Design the front of a plug-in fan tray: staff grip it, release it and pull it out by hand, and two fans blow through it. From the middle of its rear face, the fan ducts are 38.1 mm across, centred 20.2 mm left and right; 2.9 mm thread-forming screws enter up to 12.5 mm at (±4.2, ±16) and (±36.2, ±16), except upper left, where a 1.9 mm light pipe passes to the face. The bay is 81.4 x 40.8 mm and its face lies 24.5 mm forward; its side walls have slots 5 mm high at ±4.5 mm, front edges 18.95 mm forward, and earthing springs around the first 9 mm need the space outside 80.7 x 39 mm. Thumb pads fit tongues 14 high, 2.1 thick and 6 long, which start 33.5 forward and 37.2 out and lean 17° inward, with a 3 mm wide catch behind. A 0.25 mm label covers the face above 13.2 mm. Release takes at most 10 N a side, the pull is 50 N, and 60,000 are needed a year.

The part must be stiff at the grip and springy at the sides, and at this volume one moulding can do both. PC-ABS V0 suits it, in a mould with three slides.

Each latch arm is 14 mm high with a neck about 2 mm thick, so it bends there and not over the hooks. The hooks reach 41.7 mm from the middle, 1 mm behind the bay's wall. A fin stops the arm after 7.6°, when the hooks have moved 1.6 mm and are clear.

The handle stands 22.5 mm proud. Its legs splay into the pillars beside the air window, and its bar is 2.6 mm thick at the crown: 50 N at mid-span gives about 30 MPa.

From 8 to 27.5 mm each side of the middle, brow and sill are cut back 10.5 mm at the rear, so only their outer walls overlap the fan mouths there, by up to 1 mm. Both are cored to keep walls near 1.5 mm, except beside the four lower screws, where the rear 12.5 mm of the sill stays about 4 mm thick and may show sink marks underneath. Screw bosses have 2.4 mm pilots with a lead-in. The rear is stepped to 79 x 39 mm for the springs; only the arms' thick roots reach 80.6 mm across.

CAD program (CadQuery, mm):

```python
"""Bezel."""

from math import atan, cos, radians, sin, tan
import cadquery as cq

DRAFT = 0.6
SLOPE = tan(radians(DRAFT))
FAN = 40
FAN_PITCH = 40.4
HOLE_PITCH = 32
FAN_X = (-FAN_PITCH / 2, FAN_PITCH / 2)
CORNERS = [(x + a * HOLE_PITCH / 2, b * HOLE_PITCH / 2) for x in FAN_X for a in (-1, 1) for b in (1, -1)]
LAMP, SCREWS = CORNERS[0], CORNERS[1:]  # the light pipe takes the upper left hole
INNER = [c for c in CORNERS if abs(c[0]) < FAN / 2]
BEADS = [c for c in INNER if c[1] < 0]
PILOT_D = 2.4
LEAD_IN = 0.5
BOSS_R = 3
BEZEL_W, BEZEL_H, BEZEL_D, BEZEL_R = 80, 40, 24.5, 6
STEP, STEP_R, STEP_Z, RAMP_Z = 0.5, 4.4, 9, 10  # the land that the earthing springs close on
WALL, FRONT_T = 1.5, 2
WINDOW_X, WINDOW_TOP, SLOT_X, SLOT_TOP, FLOOR = 27.5, 12.2, 31.4, -11.3, -15.7
NOTCH_X, NOTCH_Y, PILLAR_Z = 29.7, 9.3, 14.5
FLOOR_GROOVES, FLOOR_GROOVE_DEPTH, BEAD_R = [(7.8, 9), (14, 18.5)], 0.7, 2.1
SADDLE_X = FLOOR_GROOVES[0][0] - 0.4
PLENUM_X, PLENUM_Z = 8, 10.5  # brow and sill stand back from the fans' mouths
SILL_POCKETS, SILL_Z, SILL_DEPTH = [(-1.8, 1.8), (6.6, 19.4), (20.6, 33)], 12.5, 2.4
SEAM_X, SEAM_W = 4.2, 0.4
HANDLE_Z, HANDLE_X, HANDLE_T, HANDLE_R, HANDLE_CROWN = 47, 16, 2.6, 5.5, 0.8
HANDLE_ROOT_H, HANDLE_FRONT_H = 15, 13
LABEL_RIM = 0.9
LABEL_LOW = 13.2
RECESS = 0.4
LAMP_HOLE = 2.05
ARM_OUT, ARM_IN, ARM_H, ARM_ROOT = 39.9, 37.6, 14, 4.8
ROOT_X, ROOT_H, ARM_RELIEF, SLOT_W = 40.3, 26, 2, 2.2  # a thick band under the earthing springs carries the root
NECK = [(39.55, 7.5), (39.35, 13)]
NECK_R = 4
BELLY_X = 40.4
KNEE_Z, LEAN = 33.5, 17
KNEE_X = ARM_IN - KNEE_Z * SLOPE
TONGUE_L, TONGUE_T = 6, 2.1
HOOK_X, HOOK_Z, HOOK_LAND, HOOK_RAMP, HOOK_RISE, HOOK_H, HOOK_Y = 41.7, 18.6, 1.2, 3, 2.2, 4.2, 4.5
BARB_Z, BARB, BARB_H = 28.8, 0.9, 3
BARB_X = ARM_IN - BARB_Z * SLOPE - BARB
FIN_X, FIN_Z, FIN_LAND, FIN_T, NUB_X = 35.45, 21, 2, 2, 30.6  # the arm's stop, clear of the core for the tongue
LIP_Z = 26


def mirrored(points):
    """An outline from its right half."""
    return points + [(-x, y) for x, y in reversed(points)]


def spanning(x0, x1, y0, y1):
    return [(x0, y0), (x1, y0), (x1, y1), (x0, y1)]


def along_tongue(u, v):
    """The point of the bezel's plan (x, z) that lies u along the tongue and v outward of its inner face."""
    c, s = cos(radians(LEAN)), sin(radians(LEAN))
    return KNEE_X - u * s + v * c, KNEE_Z + u * c + v * s


def rounded(width, height, radius):
    return cq.Sketch().rect(width, height).vertices().fillet(radius)


def label_outline(inset):
    """The label's outline, centred on its own middle."""
    return (
        cq.Sketch()
        .rect(BEZEL_W - 2 * inset, BEZEL_H / 2 - inset - LABEL_LOW)
        .vertices(">Y").fillet(BEZEL_R - inset)
        .reset()
        .vertices("<Y").fillet(0.5)
    )


def window_outline(out):
    """The air window, wider under the pillars, moved out by out."""
    points = mirrored([
        (SLOT_X + out, FLOOR - out),
        (SLOT_X + out, SLOT_TOP + out),
        (WINDOW_X + out, SLOT_TOP + out),
        (WINDOW_X + out, WINDOW_TOP + out),
    ])
    return (
        cq.Sketch()
        .polygon(points + points[:1])
        .vertices("(>>X[1] or <<X[1]) and >>Y[1]").fillet(1 - out)
        .reset()
        .vertices("<X or >X or >Y").fillet(1 + out)
    )


def handle_plan(inset):
    """The handle's outer face in plan (x, z), moved in by inset."""
    leg = atan((NOTCH_X - HANDLE_X) / (HANDLE_Z - BEZEL_D))
    x_at = lambda z: NOTCH_X - 0.2 - (z - BEZEL_D) * tan(leg) - inset / cos(leg)
    root = BEZEL_D - 0.1 - 2 * (inset >= HANDLE_T / 2)
    points = mirrored([(x_at(root), root), (x_at(HANDLE_Z - inset), HANDLE_Z - inset)])
    return cq.Sketch().polygon(points + points[:1]).vertices(">Y").fillet(HANDLE_R - inset)


def handle_side():
    """The handle from the side (y, z): it narrows toward the front."""
    return mirrored([(HANDLE_ROOT_H / 2 - 0.1, BEZEL_D - 2), (HANDLE_ROOT_H / 2, BEZEL_D), (HANDLE_FRONT_H / 2, HANDLE_Z + 0.1)])


def make_handle():
    sections = [
        handle_plan(inset).moved(cq.Location((0, 0, y * 1.02)))
        for y, inset in ((-HANDLE_ROOT_H / 2, HANDLE_CROWN), (0, 0), (HANDLE_ROOT_H / 2, HANDLE_CROWN))
    ]
    # the legs run on into the pillars
    legs = cq.Workplane("XY", origin=(0, 0, BEZEL_D - 0.1)).rect(2 * WINDOW_X + 2, HANDLE_ROOT_H).extrude(-2)
    inside = cq.Workplane("XZ").placeSketch(handle_plan(HANDLE_T)).extrude(HANDLE_ROOT_H, both=True)
    side = cq.Workplane("YZ").polyline(handle_side()).close().extrude(BEZEL_W, both=True)
    return cq.Workplane("XZ").placeSketch(*sections).loft().union(legs).cut(inside).intersect(side)


def arm_inside():
    """The inner face of the right arm in plan, from its root to the tongue's tip."""
    return [(ARM_IN, 0), (KNEE_X, KNEE_Z), along_tongue(TONGUE_L, 0)]


def make_arm():
    """The right latch arm, with its hooks, the tongue and barb for the pad, and the fin that ends its swing."""
    knee_out = along_tongue((TONGUE_T * cos(radians(LEAN)) + KNEE_X - ARM_OUT) / sin(radians(LEAN)), TONGUE_T)
    plan = [(ROOT_X - ARM_ROOT * SLOPE, 0), (ROOT_X, ARM_ROOT), *NECK, (BELLY_X, FIN_Z), (ARM_OUT, LIP_Z), knee_out,
            along_tongue(TONGUE_L, TONGUE_T), *reversed(arm_inside())]
    arm = (
        cq.Workplane("XZ", origin=(0, ROOT_H / 2, 0))
        .polyline(plan).close()
        .extrude(ROOT_H)
        .edges(cq.selectors.BoxSelector((ARM_IN + 1, -1, ARM_ROOT + 1), (HOOK_X, 1, HOOK_Z)))
        .fillet(NECK_R)
    )

    # the root keeps its full height, and the slots beside the arm end round
    slots = (
        cq.Workplane("YZ", origin=(0, 0, ARM_ROOT + HANDLE_Z / 2))
        .rarray(ARM_H + SLOT_W, 1, 2, 1)
        .rect(SLOT_W, HANDLE_Z)
        .extrude(BEZEL_W)
        .edges("|X").fillet(SLOT_W / 2 - 0.05)
    )
    sides = (
        cq.Workplane("YZ", origin=(0, 0, NECK[0][1] - 0.5 + HANDLE_Z / 2))
        .rarray(ARM_H + ROOT_H, 1, 2, 1)
        .rect(ROOT_H, HANDLE_Z)
        .extrude(BEZEL_W)
    )
    arm = arm.cut(slots).cut(sides)

    foot = HOOK_X - HOOK_RISE
    hook = [(foot, HOOK_Z - HOOK_LAND - HOOK_RAMP), (HOOK_X, HOOK_Z - HOOK_LAND), (HOOK_X, HOOK_Z), (foot, HOOK_Z)]
    for y in (-HOOK_Y, HOOK_Y):
        arm = arm.union(cq.Workplane("XZ", origin=(0, y, 0)).polyline(hook).close().extrude(HOOK_H / 2, both=True))

    barb = [(BARB_X, BARB_Z), (ARM_IN, BARB_Z + (ARM_IN - BARB_X) * tan(radians(LEAN))), (ARM_IN, KNEE_Z + 3), (BARB_X - 0.09, KNEE_Z + 3)]
    arm = arm.union(cq.Workplane("XZ").polyline(barb).close().extrude(BARB_H / 2, both=True))

    fin = [
        cq.Wire.makePolygon([(px, py, z) for px, py in spanning(NOTCH_X - 0.5, x, -t / 2, t / 2)], close=True)
        for z, x, t in ((FIN_Z - FIN_LAND, FIN_X + 0.03, FIN_T + 0.05), (FIN_Z, FIN_X, FIN_T), (BEZEL_D, NUB_X, FIN_T - 0.5))
    ]
    return arm.union(cq.Workplane(obj=cq.Solid.makeLoft(fin, True)))


def bezel_hollows():
    """Cored from behind: the brow between its bosses, and the two lower corners."""
    x, y = BEZEL_W / 2 - STEP - WALL, BEZEL_H / 2 - STEP - WALL
    brow = mirrored([(WINDOW_X + WALL, WINDOW_TOP + WALL), (WINDOW_X + WALL, NOTCH_Y + WALL), (x, NOTCH_Y + WALL), (x, LAMP[1]), (-LAMP[0], y)])
    x0, y0, y1 = SLOT_X + WALL + 0.2, -LAMP[1] + 1.5, -NOTCH_Y - WALL
    outline = (
        cq.Sketch()
        .polygon(brow + brow[:1])
        .push([(side * (x0 + x) / 2, (y0 + y1) / 2) for side in (-1, 1)])
        .rect(x - x0, y1 - y0)
        .push(CORNERS)
        .circle(BOSS_R, mode="s")
        .clean()
    )
    return cq.Workplane("XY").placeSketch(outline).extrude(BEZEL_D - FRONT_T, taper=DRAFT)


grow, shrink, flare = (BEZEL_D - RAMP_Z) * SLOPE, STEP_Z * SLOPE, BEZEL_D * SLOPE
arm, handle, hollows = make_arm(), make_handle(), bezel_hollows()

sections = [
    rounded(BEZEL_W + 2 * out, BEZEL_H + 2 * out, r).moved(cq.Location((0, 0, z)))
    for z, out, r in ((0, -STEP - shrink, STEP_R - shrink), (STEP_Z, -STEP, STEP_R), (RAMP_Z, grow, BEZEL_R + grow), (BEZEL_D, 0, BEZEL_R))
]
bezel = cq.Workplane("XY").placeSketch(*sections).loft(ruled=True).faces(">Z").edges().fillet(0.4)

# air window, wider under the pillars
window = (
    cq.Workplane("XY")
    .placeSketch(window_outline(flare), window_outline(0).moved(cq.Location((0, 0, BEZEL_D))))
    .loft(ruled=True)
)
bezel = bezel.cut(window)

# grooves in its floor
out = (BEZEL_D - 1) * SLOPE
for x0, x1 in FLOOR_GROOVES + [(-b, -a) for a, b in FLOOR_GROOVES]:
    groove = spanning(x0 - out, x1 + out, FLOOR - FLOOR_GROOVE_DEPTH - out, FLOOR + 1 + out)
    bezel = bezel.cut(cq.Workplane("XY").polyline(groove).close().extrude(BEZEL_D - 1, taper=DRAFT))

# beads over the two inner lower screws, which swell to bosses at the rear
saddle_top = flare + 0.05
beads = (
    cq.Sketch()
    .push([(0, FLOOR + (saddle_top - 1) / 2)])
    .rect(2 * SADDLE_X, saddle_top + 1)
    .push(BEADS)
    .circle(BEAD_R + flare)
    .clean()
)
bezel = bezel.union(cq.Workplane("XY").placeSketch(beads).extrude(BEZEL_D, taper=DRAFT))
bezel = bezel.union(cq.Workplane("XY").pushPoints(BEADS).circle(BOSS_R).extrude(STEP_Z, taper=DRAFT))

# side notches
for x in (-NOTCH_X - 10, NOTCH_X + 10):
    notch = cq.Workplane("YX", origin=(x, 0, BEZEL_D)).placeSketch(rounded(2 * NOTCH_Y, 20, 1))
    bezel = bezel.cut(notch.extrude(BEZEL_D - ARM_ROOT, taper=DRAFT))

# open behind the pillars, out to the arms
opening = cq.Workplane("XY").placeSketch(rounded(2 * ARM_IN, ARM_H + 2 * ARM_RELIEF, 0.5)).extrude(PILLAR_Z, taper=DRAFT)
bezel = (
    bezel.cut(opening)
    .union(arm)
    .union(arm.rotate((0, 0, 0), (0, 0, 1), 180))
    .union(handle)
    .cut(hollows)
)

plenum_low = STEP + WALL - BEZEL_H / 2
plenum = (
    cq.Workplane("XY", origin=(0, (plenum_low + LAMP[1]) / 2, 0))
    .rarray(PLENUM_X + WINDOW_X, 1, 2, 1)
    .rect(WINDOW_X - PLENUM_X, LAMP[1] - plenum_low)
    .extrude(PLENUM_Z, taper=DRAFT)
)
bezel = bezel.cut(plenum)

# the sill is cored from below
out = (SILL_DEPTH + 1) * tan(radians(1))
for x0, x1 in SILL_POCKETS + [(-b, -a) for a, b in SILL_POCKETS[1:]]:
    pocket = spanning(SILL_Z - out, BEZEL_D - FRONT_T + out, x0 - out, x1 + out)
    bezel = bezel.cut(
        cq.Workplane("ZX", origin=(0, -BEZEL_H / 2 - 1, 0)).polyline(pocket).close().extrude(SILL_DEPTH + 1, taper=1)
    )

pilots = cq.Workplane("XY").pushPoints(SCREWS).circle(PILOT_D / 2).extrude(BEZEL_D - FRONT_T, taper=DRAFT)
lamp_hole = cq.Workplane("XY").pushPoints([LAMP]).circle(LAMP_HOLE / 2 + flare).extrude(BEZEL_D, taper=DRAFT)
lead_ins = cq.Workplane("XY").pushPoints(CORNERS).circle(PILOT_D / 2 + LEAD_IN).extrude(2 * LEAD_IN, taper=30)
bezel = bezel.cut(pilots).cut(lamp_hole).cut(lead_ins)

recess = (
    cq.Workplane("XY", origin=(0, (BEZEL_H / 2 - LABEL_RIM + LABEL_LOW) / 2, BEZEL_D))
    .placeSketch(label_outline(LABEL_RIM))
    .extrude(-RECESS)
)
bezel = bezel.cut(recess)

# two seams across the top
seams = (
    cq.Workplane("YX", origin=(0, BEZEL_H / 2, BEZEL_D))
    .rarray(1, 2 * SEAM_X, 1, 2)
    .rect(2 * SEAM_W, SEAM_W)
    .extrude(BEZEL_D - RAMP_Z, taper=DRAFT)
)
bezel = bezel.cut(seams)

result = bezel
```
